Design the weather cover of a climbing robot's suction pad; 120 a year. Heights are from the glass, positions from the pad's centre, in mm.

- The pad's outline is an oval 192 × 286. Its base plate is 4 smaller all round, with its top at 10. Twelve 6.8 holes lie evenly on an oval 12.5 inside the outline, the first half a step from the +x axis. A rubber seal under the plate, down to 7, has 5.4 holes there. Below is a vacuum of 65 kPa, which must not leak.
- A 32 motor lies from (-53, -61) to (69, -83), axis at 29. Two 34 gears reach out to (-73, -58) and (-67, -26).
- A fixed round cap, 89 across, reaches 48, and its inner rim, 68 across, 51. Above it a bar turns 90° each way, sweeping a radius of 50.5 from 51.5 upward.
- The forearm comes down to 66.
- M14 connectors stand upright at (-6, -94) and (24, -104). An M14 sensor looks along +y from y = 139, at height 23.

The shell carries no climbing load. It has to wrap awkward contents and keep rain out. At 120 a year I print it in PA12 powder and paint it, with a 1.3 mm wall, so domes and bosses need no mould.

It tops out at 62, 4 under the forearm. The turning bar gets a dish of 55 radius with its floor at 49, which leaves 4.5 round the bar and 2.5 under it. A pocket under the dish's floor takes a foam ring against the fixed cap.

The twelve fixings must not open a path into the vacuum. Each is a blind spigot of 6 that passes through the plate and squeezes into the seal's 5.4 hole. A tapping screw enters its 2.3 bore from below. The bosses above are 9 across, and a 2 mm web ties each to the wall.

The skirt runs down to 7 and covers the plate's edge. The upright connectors get 6 mm of material to clamp, and the sensor 2.

The sensor's boss grows into the wall. If it merely ended at the sensor's seat, at y = 139, it would leave a slit, as toward the glass the wall's inner face lies over 1 further out. With the nose up the wall, water round the sensor's head would run through that slit into the shell. Nor does the whole boss run further out: a rim all round the 18.6 seat would hold a puddle. Away from the glass the seat stays open, and water runs off there.

CAD program (CadQuery, mm):

```python
"""Pad shell."""

import math
import cadquery as cq

SKIN = 1.3  # wall of covers
PILOT = 2.3  # for 2.9 tapping screws in PA12
PAD_W, PAD_L = 192, 286
PAD_RADII = (480, 58, 140)  # side, corner, end
PAD_DECK = 10
PAD_SKIN = 1
PAD_BASE_Z = PAD_DECK - PAD_SKIN
PAD_SCREW_INSET = 12.5
PAD_SCREWS = 12
SEAL_FLANGE, PAD_SPIGOT = PAD_BASE_Z - 2, 6  # the screws go into blind spigots that pass tight through the seal
PAD_TOP, PAD_DISH_R, PAD_DISH_Z = 62, 55, 49
PAD_ROWS = [(7, 1.5), (17, 2), (27, 4), (37, 8), (46, 14), (53, 21), (58, 30), (61, 40), (PAD_TOP, 50)]  # (height, inset)
PAD_FITTING = (-6, -94)
PAD_SOCKET = (24, -104)
PAD_EYE_Y, PAD_EYE_Z = 139, 23  # a sensor in the nose looks along the glass for frames
SWIVEL_CAP_D = 89
DISH_SEAL = (SWIVEL_CAP_D - 1.8, SWIVEL_CAP_D + 4.2, 2.5)  # foam between the swivel's cap and the pad's shell: inside, outside, height


def oval(inset=0):
    """The pad's outline of eight tangent arcs."""
    side, corner, end = PAD_RADII
    a, b = cq.Vector(PAD_W / 2 - side, 0), cq.Vector(0, PAD_L / 2 - end)
    way, apart = (b - a).normalized(), (b - a).Length
    along = ((side - corner) ** 2 - (end - corner) ** 2 + apart**2) / (2 * apart)
    centre = a + way * along + cq.Vector(-way.y, way.x) * math.sqrt((side - corner) ** 2 - along**2)
    u, v = (centre - a).normalized(), (centre - b).normalized()
    p, m, q = [centre + w * (corner - inset) for w in (u, (u + v).normalized(), v)]
    half = [((p.x, -p.y), (PAD_W / 2 - inset, 0), (p.x, p.y)), ((p.x, p.y), (m.x, m.y), (q.x, q.y)),
            ((q.x, q.y), (0, PAD_L / 2 - inset), (-q.x, q.y)), ((-q.x, q.y), (-m.x, m.y), (-p.x, p.y))]
    return cq.Wire.assembleEdges(
        [cq.Edge.makeThreePointArc(*[cq.Vector(s * x, s * y) for x, y in arc]) for s in (1, -1) for arc in half]
    )


def tiers(plan, rows, wall=0):
    """Sections of a cover from its open rim to its closed end, at rows (height, inset). With wall: those of the room in it."""
    sections = []
    line = [cq.Vector(inset, z) for z, inset in rows]
    runs = [(b - a).normalized() for a, b in zip(line, line[1:])]
    for k, (point, a, b) in enumerate(zip(line, runs[:1] + runs, runs + [cq.Vector(1, 0)])):
        point = point + cq.Vector(a.y + b.y, -a.x - b.x) * (wall / (1 + a.dot(b)))
        z = point.y - (0.5 if k == 0 and wall > 0 else 0)
        sections.append(plan(point.x).moved(cq.Location((0, 0, z))))
    return sections


def posts(points, diameter, low, high, plane="XY"):
    """Cylinders between two heights."""
    return (
        cq.Workplane(plane)
        .workplane(offset=min(low, high))
        .pushPoints(points)
        .circle(diameter / 2)
        .extrude(abs(high - low))
    )


ALONG = "XZ"  # sketches in (x, z); its heights are -y
UNION_D, UNION_BOSS, UNION_GRIP = 14, 19, 6  # the M14 connectors: thread, boss, thickness to clamp
PAD_RIM = oval(PAD_SCREW_INSET)
PAD_RIM_START = PAD_RIM.Edges()[0].Length() / 2 / PAD_RIM.Length()  # the middle of the side's arc
PAD_STATIONS = [(PAD_RIM_START + (k + 0.5) / PAD_SCREWS) % 1 for k in range(PAD_SCREWS)]
PAD_HOLES = [(round(p.x, 2), round(p.y, 2)) for p in map(PAD_RIM.positionAt, PAD_STATIONS)]
PAD_FITTING_Z, PAD_BOSS, PAD_WEB = 61, PAD_SPIGOT + 3, 2  # a web ties each screw's boss to the wall

seat, ways, eye = PAD_DECK, [PAD_FITTING, PAD_SOCKET], [(0, PAD_EYE_Z)]

room = (
    cq.Workplane(obj=cq.Solid.makeLoft(tiers(oval, PAD_ROWS, SKIN)))
    .cut(posts([(0, 0)], 2 * (PAD_DISH_R + SKIN), PAD_DISH_Z - SKIN, PAD_TOP))
    .cut(posts(PAD_HOLES, PAD_BOSS, seat, seat + PAD_BOSS))
)
for (x, y), station in zip(PAD_HOLES, PAD_STATIONS):
    web = (
        cq.Workplane(cq.Plane((x, y, seat), PAD_RIM.tangentAt(station), (0, 0, 1)))
        .center(0, -PAD_SCREW_INSET / 2)
        .rect(PAD_WEB, PAD_SCREW_INSET)
        .extrude(PAD_TOP - seat)
    )
    room = room.cut(web)
room = (
    room.cut(posts(ways, UNION_BOSS, PAD_FITTING_Z - UNION_GRIP, PAD_TOP + 1))
    .cut(posts(eye, UNION_BOSS + 5, 5 - PAD_EYE_Y, -PAD_L / 2, ALONG))  # the sensor's boss grows into the wall, and leaves no slit for rain
)

shell = (
    cq.Workplane(obj=cq.Solid.makeLoft(tiers(oval, PAD_ROWS)))
    .union(posts(ways, UNION_BOSS - 1, PAD_FITTING_Z - 5, PAD_FITTING_Z))
    .cut(room)
    .cut(posts([(0, 0)], 2 * PAD_DISH_R, PAD_DISH_Z, PAD_TOP + 1))  # the bar turns in this dish
    .union(posts([(0, 0)], DISH_SEAL[1] + 2 * SKIN, PAD_DISH_Z - SKIN - DISH_SEAL[2], PAD_DISH_Z))
    .cut(posts([(0, 0)], DISH_SEAL[1], PAD_DISH_Z - 6, PAD_DISH_Z - SKIN))
    .cut(posts([(0, 0)], SWIVEL_CAP_D + 2, PAD_DISH_Z - 3, PAD_TOP))
    .union(posts(PAD_HOLES, PAD_SPIGOT, SEAL_FLANGE, seat))
    .cut(posts(PAD_HOLES, PILOT, SEAL_FLANGE, SEAL_FLANGE + 10))
    .cut(posts(ways, UNION_BOSS - 0.4, PAD_FITTING_Z, PAD_TOP + 1))
    .cut(posts(ways, UNION_D + 0.3, PAD_FITTING_Z - 7, PAD_TOP))
    .union(posts(eye, UNION_BOSS + 4, 5 - PAD_EYE_Y, -PAD_EYE_Y, ALONG))
    .cut(posts(eye, UNION_BOSS + 0.5, 10 - PAD_EYE_Y, 2 - PAD_EYE_Y, ALONG))
    .cut(posts(eye, UNION_BOSS - 0.4, -PAD_EYE_Y, -PAD_L / 2, ALONG))
    .cut(posts(eye, UNION_D + 0.3, 2 - PAD_EYE_Y, -PAD_EYE_Y, ALONG))
)

result = shell
```
